A gas-loaded hydraulic cylinder balances a robot's arm by pulling, and this part carries the oil's force to the rod. It slides in a steel barrel of 63 mm bore and screws onto an M24 x 2 thread, 30 mm long with a 4 mm undercut, at the end of a 36 mm rod; oil at up to 210 bar stands on the rod side only, with air on the other, and the stroke leaves room for a length of up to 51 mm. It moves at up to 0.4 m/s for the robot's life, no oil may pass to the air side, neither round it nor along the thread, and 400 are needed a year.

The pull is 21 MPa x 2,099 mm² = 44 kN. The thread is blind, so oil that creeps along it finds no way out. It fills the hole, though, and presses rod and piston apart, so the thread bears more than the pull: 21 MPa on the whole bore's 3,117 mm², or 65.5 kN. Over 26 mm of engaged thread the shear is 65,500 / (π x 24 x 26) = 33 MPa, which ductile iron bears easily, and iron turns cleanly.

The body is 62.5 mm across and 48 mm long. It never touches the barrel, because two plastic guide rings, in grooves 9.7 mm wide and 58 mm in diameter, carry it. They sit 5 mm from either end, as far apart as the length allows, to resist tilting.

Midway between them a groove of 52 mm diameter and 6 mm width takes one high-pressure seal. One is enough with oil on a single side. The threaded hole is 24 mm across, so 14 mm of iron remain beneath the seal.

The part in build123d (millimetres):

```python
"""Piston."""

import math
from functools import cache
from typing import NamedTuple
from build123d import *

LEAD_IN = 0.5  # chamfer of turned edges and bored mouths
STOCK = 4  # machining stock on castings
CYLINDER_BORE = 63
PISTON_L = 48
SLIT = 3
X, Y, Z = Vector(1, 0, 0), Vector(0, 1, 0), Vector(0, 0, 1)
CENTRE = [(0, 0)]
PITCH = {3: 0.5, 4: 0.7, 5: 0.8, 6: 1, 8: 1.25, 10: 1.5, 12: 1.75, 16: 2, 20: 2.5, 24: 3}
KEYS = {5: (5, 3, 2.3), 6: (6, 3.5, 2.8), 8: (7, 4, 3.3)}  # DIN 6885, by width: height, depth in the shaft and in the hub
GLANDS = {1.5: (2, 1.2), 2: (2.5, 1.6), 2.5: (3.4, 2)}  # O-ring grooves, by cord: width, depth; 20% squeeze, 80% fill at most
DRILL_POINT = 1 / math.tan(math.radians(59)) / 2  # length of a drill's point, in diameters


def at(x, y, z, out=Z, across=None):
    """A plane through a point, looking along out."""
    return Plane((x, y, z), across or (Y if abs(out.X) > 0.9 else X), out)


def steps(z, *lengths):
    """A stepped outline as (diameter, z) points, from z through (diameter, up to z) steps."""
    points = []
    for d, to in lengths:
        points = points[:-1] + [(d, to)] if points and points[-1][0] == d else points + [(d, z), (d, to)]
        z = to
    return points


class Holes(NamedTuple):
    """Drilled holes below a face. kind: plain, reamed or tapped; sink: a counterbore's diameter and depth; chamfer: a lead-in."""
    plane: Plane
    spots: list
    d: float
    depth: float
    kind: str = "plain"
    through: bool = True
    sink: tuple = ()
    pitch: float = 0
    chamfer: float = 0


class Bore(NamedTuple):
    """A round seat or pocket below a face; cored: the hole that is there before."""
    plane: Plane
    d: float
    depth: float
    cored: float = 0
    spots: list = CENTRE
    chamfer: float = LEAD_IN


class Facing(NamedTuple):
    """Stock taken off above a face, over a circle or a (length, width); inner: a hole in the face."""
    plane: Plane
    size: float | tuple
    stock: float = STOCK
    inner: float = 0
    spots: list = CENTRE


class Keyseat(NamedTuple):
    """A round-ended slot along the plane's x."""
    plane: Plane
    width: float
    length: float


class Groove(NamedTuple):
    """A groove in a bore, below the plane."""
    plane: Plane
    d: float
    width: float


class Gland(NamedTuple):
    """The groove for an O-ring in a face; lobes: (diameter, spots) of the pockets that it is led round."""
    plane: Plane
    bore: float
    cord: float
    lobes: tuple = ()


class Undercut(NamedTuple):
    """A ring cut away outside a diameter, below the plane."""
    plane: Plane
    d: float
    width: float


class Slit(NamedTuple):
    """A saw cut that lies in the plane: it runs along x and comes in from +y up to the origin."""
    plane: Plane
    length: float
    depth: float


class Round(NamedTuple):
    """A turned piece: outside and bore as (diameter, z) points with z rising; grooves as (diameter, z, width); bell: the radius of the bore's two mouths."""
    outside: list
    bore: list = []
    grooves: list = []
    bore_grooves: list = []
    bell: float = 0


def tapped(plane, spots, size, depth, through=False, pitch=0, sink=()):
    return Holes(plane, spots, size, depth, "tapped", through, sink, pitch or PITCH[size])


GUIDE_RING_T, GUIDE_RING_W = 2.5, 9.7  # ISO 10766
PISTON_ROUND = Round(steps(0, (CYLINDER_BORE - 0.5, PISTON_L)), [], [(CYLINDER_BORE - 11, PISTON_L / 2 - 3, 6), *[(CYLINDER_BORE - 2 * GUIDE_RING_T, z, GUIDE_RING_W) for z in (5, PISTON_L - 5 - GUIDE_RING_W)]])
ROD_THREAD_L = 30
PISTON = {"thread": tapped(at(0, 0, PISTON_L), CENTRE, 24, ROD_THREAD_L + 3, pitch=2)}  # blind, so that no oil passes along it


def chamfered(points, size=LEAD_IN):
    """A closed (diameter, z) outline, anticlockwise, with its square outside corners broken."""
    out = []
    for a, b, c in zip(points[-1:] + points[:-1], points, points[1:] + points[:1]):
        before, after = Vector((b[0] - a[0]) / 2, b[1] - a[1]), Vector((c[0] - b[0]) / 2, c[1] - b[1])
        if b[0] and before.cross(after).Z > 0 and abs(before.dot(after)) < 1e-6 and min(before.length, after.length) > 1.8 * size:
            out += [(b[0] + 2 * way.X, b[1] + way.Y) for way in (-before.normalized() * size, after.normalized() * size)]
        else:
            out.append(b)
    return out


def section_of(shape):
    """The half section of a turned piece, without its grooves."""
    (_, low), (_, high) = shape.outside[0], shape.outside[-1]
    bore = shape.bore or [(0, low)]
    return chamfered(shape.outside + ([(0, high)] if bore[-1][1] < high else []) + bore[::-1])


def revolved(points, plane=Plane.XY, mode=Mode.ADD, radius=0):
    """Revolves a closed (diameter, z) outline about the plane's normal; radius rounds its corners."""
    with BuildSketch(Plane(plane.origin, plane.x_dir, -plane.y_dir)) as half:
        with BuildLine():
            Polyline(*[(d / 2, z) for d, z in points], close=True)
        make_face()
        if radius:
            fillet([v for v in half.vertices() if v.X > 1e-6], radius)
    return revolve(half.sketch, Axis(plane.origin, plane.z_dir), mode=mode)


def cone(plane, d, low, high, top=None, mode=Mode.ADD, radius=0):
    """A cylinder along the plane's normal, or a cone that ends in the diameter top."""
    return revolved([(0, low), (d, low), (top or d, high), (0, high)], plane, mode, radius)


def sleeve(d, bore, low, high, plane=Plane.XY, mode=Mode.ADD):
    revolved([(bore, low), (d, low), (d, high), (bore, high)], plane, mode)


def slab(plane, size, radius, height, taper=0, mode=Mode.ADD):
    """A rectangle with round corners, extruded from the plane."""
    with BuildSketch(plane) as outline:
        RectangleRounded(*size, radius) if radius else Rectangle(*size)
    return extrude(outline.sketch, height, taper=taper, mode=mode)


def turn(shape):
    revolved(section_of(shape))
    for d, z, width in shape.grooves:
        sleeve(d + 30, d, z, z + width, mode=Mode.SUBTRACT)
    for d, z, width in shape.bore_grooves:
        cone(Plane.XY, d, z, z + width, mode=Mode.SUBTRACT)
    if shape.bell:
        for (d, z), way in ((shape.bore[0], 1), (shape.bore[-1], -1)):
            with BuildSketch(Plane.XZ) as corner:
                with Locations((d / 2, z)):
                    Rectangle(2 * shape.bell, 2 * shape.bell)
                with Locations((d / 2 + shape.bell, z + way * shape.bell)):
                    Circle(shape.bell, mode=Mode.SUBTRACT)
            revolve(corner.sketch, Axis.Z, mode=Mode.SUBTRACT)


def tap_drill(hole):
    return round(hole.d - hole.pitch + 0.001, 1)


def drilled_depth(hole):
    """How deep a blind hole is drilled at full diameter."""
    return hole.depth + 2 * hole.pitch


def cutter_outline(feature):
    """The (diameter, z) outline of what a round feature takes away."""
    if isinstance(feature, Facing):
        return [(0, 0), (feature.size, 0), (feature.size, feature.stock + 1), (0, feature.stock + 1)]
    if isinstance(feature, Groove):
        return [(0, 0), (feature.d, 0), (feature.d, -feature.width), (0, -feature.width)]
    d, depth = feature.d, feature.depth
    mouth = [(0, 0), (d + 2 * feature.chamfer, 0), (d, -feature.chamfer)] if feature.chamfer else [(0, 0), (d, 0)]
    if isinstance(feature, Bore):
        return [*mouth, (d, -depth), (0, -depth)]
    if feature.sink:
        mouth = [(0, 1), (feature.sink[0], 1), (feature.sink[0], -feature.sink[1]), (d, -feature.sink[1])]
    if feature.through:
        return [*mouth, (d, -depth), (0, -depth)]
    drill, floor = tap_drill(feature) if feature.pitch else d, drilled_depth(feature)
    return [*mouth, (d, -depth), *([(drill, -depth), (drill, -floor)] if drill < d else []), (0, -floor - drill * DRILL_POINT)]


def spots_of(feature, rise=0):
    """The places of a feature's holes, rise above its face."""
    return [feature.plane.location * Pos(u, v, rise) for u, v in getattr(feature, "spots", CENTRE)]


def gland_outline(gland, grow=0.0):
    """What the middle of an O-ring's groove encloses, or one of its sides."""
    with BuildSketch() as outline:
        Circle((gland.bore + gland.cord) / 2 + grow)
        if gland.lobes:
            with Locations(*gland.lobes[1]):
                Circle(gland.lobes[0] / 2 + grow)
            fillet([v for v in outline.vertices() if abs(v.Y) > 1], 6 - grow)
    return outline.sketch


def machine(*features):
    """Cuts faces, seats, holes, keyseats, grooves and slits, in turn."""
    for feature in features:
        if isinstance(feature, Keyseat):
            with BuildSketch(feature.plane) as slot:
                SlotOverall(feature.length, feature.width)
            extrude(slot.sketch, KEYS[feature.width][1], both=True, mode=Mode.SUBTRACT)
        elif isinstance(feature, Gland):
            width, depth = GLANDS[feature.cord]
            with BuildSketch(feature.plane) as groove:
                add(gland_outline(feature, width / 2))
                add(gland_outline(feature, -width / 2), mode=Mode.SUBTRACT)
            extrude(groove.sketch, depth, -feature.plane.z_dir, mode=Mode.SUBTRACT)
        elif isinstance(feature, Undercut):
            sleeve(2 * feature.d, feature.d, -feature.width, 0, feature.plane, Mode.SUBTRACT)
        elif isinstance(feature, Slit):
            with Locations(feature.plane.location * Pos(0, feature.depth / 2 + 1)):
                Box(feature.length + 2, feature.depth + 2, SLIT, mode=Mode.SUBTRACT)
        else:
            if isinstance(feature, Facing) and isinstance(feature.size, tuple):
                cutter = slab(Plane.XY, feature.size, 25 * (min(feature.size) > 50), feature.stock + 1, mode=Mode.PRIVATE)
            else:
                cutter = revolved(cutter_outline(feature), mode=Mode.PRIVATE)
            add([place * cutter for place in spots_of(feature)], clean=False, mode=Mode.SUBTRACT)


def turned_piece(shape, features=None):
    with BuildPart() as piece:
        turn(shape)
        machine(*(features or {}).values())
    return piece.part


@cache
def make_piston():
    return turned_piece(PISTON_ROUND, PISTON)


result = make_piston()
```
